At the end of a swinging tube on a cleaning robot, the supply hose's hand valve needs a firm seat that also passes 4 bar water to a thin tube inside the arm. The arm is 38.1 mm in outside diameter with a 1.6 mm wall, and has two 5.1 mm holes 7.5 mm from its end, each 45 degrees below the horizontal; a push-in fitting with a male G1/2 thread, 12 mm long, comes from inside the arm, and the valve, also male G1/2 and 12 mm long, from outside. The hose drags with 50 N in any direction at the valve's mouth, 46 mm beyond the seat; the seat must come off when the inner tube is changed. Yearly need: 150, for outdoor use.

Two fittings share one waterway, so a single G1/2 thread right through serves both. It is 25 mm long. Two 12 mm threads meet inside with 1 mm to spare, and one tap does the job.

The other end is bored to 38.3 mm and 15 mm deep. It slips over the arm and steadies the valve against the side pull: 50 N at 78 mm from the pins is 3.9 N m.

The piece must come off, so it isn't welded. Two M5 threads are cut across it, 7.5 mm from the open end, in line with the arm's holes. Set screws go through the arm's wall and act as pins. They point up from below, where rain doesn't collect in them.

With an outside diameter of 54 mm, the wall round the arm is 7.9 mm thick and gives each set screw more than one and a half diameters of thread.

It is turned from 6061-T6 bar, 40 mm long, with 1 mm chamfers for hands and paint.

The part in build123d (millimetres):

```python
"""Arm socket."""

from functools import cache
from math import cos, pi, sin
from build123d import *

X, Y, Z = Vector(1, 0, 0), Vector(0, 1, 0), Vector(0, 0, 1)
SIDES = (-1, 1)
G12 = 20.96
ARM_D = 38.1
SOCKET_D = 54
SOCKET_L = 40
SOCKET_DEPTH = 15


def frame(origin, normal=Z, along=None):
    """A plane at origin that faces normal."""
    normal = Vector(normal).normalized()
    along = Vector(along) if along is not None else Y if abs(normal.X) > 0.99 else X
    return Plane(origin, x_dir=along - normal * along.dot(normal), z_dir=normal)


def outline(points):
    """A sketch through (x, y) or (x, y, corner radius)."""
    if sum(a[0] * b[1] - a[1] * b[0] for a, b in zip(points, [*points[1:], points[0]])) < 0:
        points = points[::-1]
    with BuildSketch() as sketch:
        Polygon(*[p[:2] for p in points], align=None)
        for x, y, r in (p for p in points if len(p) == 3):
            fillet(sketch.vertices().sort_by_distance((x, y, 0))[0], r)
    return sketch.sketch


def rod(d, start, end, plane=Plane.XY, mode=Mode.ADD):
    with Locations(Location(plane) * Pos(0, 0, (start + end) / 2)):
        Cylinder(d / 2, abs(end - start), mode=mode)


def spin(points, plane=Plane.XY, mode=Mode.ADD):
    """A half section of (radius, height) revolved about the plane's normal."""
    section = Plane(plane.origin, x_dir=plane.x_dir, z_dir=-plane.y_dir)
    revolve(section * outline(points), Axis(plane.origin, plane.z_dir), mode=mode)


def contour(steps, edge, sign=1):
    """The (radius, z) corners of (diameter, length) steps from z = 0; sign -1 for a bore. Proud corners are chamfered, those of grooves and low steps not."""
    size = [sign * d / 2 for d, _ in steps]
    groove = lambda k: 0 < k < len(size) - 1 and size[k] < min(size[k - 1], size[k + 1]) and steps[k][1] <= 12
    points, z = [], 0
    for k, (d, length) in enumerate(steps):
        for other, end, way in ((k - 1, z, 1), (k + 1, z + length, -1)):
            drop = size[k] - size[other] if 0 <= other < len(size) else 2 * edge
            c = min(edge, drop / 2, length / 3) if drop >= 0.5 and d and not groove(other) else 0
            if 0 < drop < 0.05:  # a bearing's seat rises from the shaft by a ramp
                points.append((d / 2, end + way))
            else:
                points += ([(d / 2 - sign * c, end), (d / 2, end + way * c)] if c else [(d / 2, end)])[::way]
        z += length
    return points


def turned(outside, bore=None, edge=0.5):
    """The lathe work of a round piece that stands on z = 0."""
    length = sum(step[1] for step in outside)
    spin(contour(outside, edge) + contour(bore or [(0, length)], edge, -1)[::-1])


ARM_SOCKET = dict(outside=[(SOCKET_D, SOCKET_L)], bore=[(ARM_D + 0.2, SOCKET_DEPTH), (G12, SOCKET_L - SOCKET_DEPTH)], edge=1)
SOCKET_PIN_WAYS = [(s * cos(pi / 4), -sin(pi / 4)) for s in SIDES]  # two set screws from below pin the socket to the arm


@cache
def make_arm_socket():
    """Tapped G1/2 right through: the valve goes in from outside, the tube's fitting from inside. It comes off the arm for a new tube.
    Drawn upright: the arm comes in at z = 0 and ends at z = 15, and -y is down on the robot."""
    with BuildPart() as part:
        turned(**ARM_SOCKET)
        for x, y in SOCKET_PIN_WAYS:
            rod(5, 0, SOCKET_D, frame((0, 0, SOCKET_DEPTH / 2), (x, y, 0), Z), Mode.SUBTRACT)
    return part.part


result = make_arm_socket()
```
